A toy robot senses hand gestures with two 940 nm infrared emitters in its chest, and each needs a window that lets this light out and hides the electronics. The window sits in a round seat 5.86 mm across. Measured from the seat's floor, the chest's surface lies about 2 mm out, and the face of a protecting frame about 5 mm out, which the window must stay behind. The floor is a narrow step round a 5.2 mm hole. A soft light seal, 3.6 mm inside and 5 mm outside, presses on the window's back from within, and glue in the seat holds the window against it. Use is indoors, with children's fingers on it; 200,000 are needed a year.

The window must pass infrared, look black and take a poke. Polycarbonate darkened with dyes that pass infrared, not with carbon black, does all three, and injection moulding gives the small dome its finish directly.

The body is 5.8 mm across, 0.06 mm under its seat. Its rim is 2.3 mm high and the dome rises to 3.2 mm, so it stands a little out of the chest but well behind the frame. The back is hollowed by 1.2 mm in the middle, which leaves 2 mm of plastic there, close to the rim's height, and less for the light to cross. Round the hollow a flat ring from 3.6 to 5.4 mm across remains. The light seal bears fully on it, and its outer part rests on the seat's step. A 0.2 mm chamfer on the back edge leads the window into its seat.

The model, in build123d:

```python
"""Emitter window."""

import math
from build123d import *

WINDOW_D = 5.8


def spot(axis, a, b, h):
    """The point h along the axis; a and b are the other two coordinates, in the order x, y, z."""
    return Vector(*{"x": (h, a, b), "y": (a, h, b), "z": (a, b, h)}[axis])


def turned(axis, centre, profile):
    """The closed profile of corners (radius, h) revolved about a line along the axis; a middle point (radius, h, "arc") makes an arc."""
    points, edges = [spot(axis, centre[0], centre[1] - p[0], p[1]) if axis == "x" else spot(axis, centre[0] + p[0], centre[1], p[1]) for p in profile], []
    for k, p in enumerate(points):
        if len(profile[k]) > 2:
            edges.append(Edge.make_three_point_arc(points[k - 1], p, points[(k + 1) % len(points)]))
        elif len(profile[k - 1]) == 2:
            edges.append(Edge.make_line(points[k - 1], p))
    return Solid.revolve(Face(Wire(edges)), 360, Axis(spot(axis, *centre, 0), spot(axis, 0, 0, 1)))


def dome(r, low, high):
    """The end of a turned profile: a spherical cap from radius r at low to the axis at high."""
    ball = (r**2 + (high - low) ** 2) / (2 * (high - low))
    return [(r, low), (r / 2, high - ball + math.sqrt(ball**2 - r**2 / 4), "arc"), (0, high)]


d = WINDOW_D

with BuildPart() as window:
    add(turned("z", (0, 0), [(0, 1.2), (d / 2 - 1.2, 1), (d / 2 - 1.1, 0), (d / 2 - 0.2, 0), (d / 2, 0.2), *dome(d / 2, 2.3, 3.2)]))

result = window.part
```
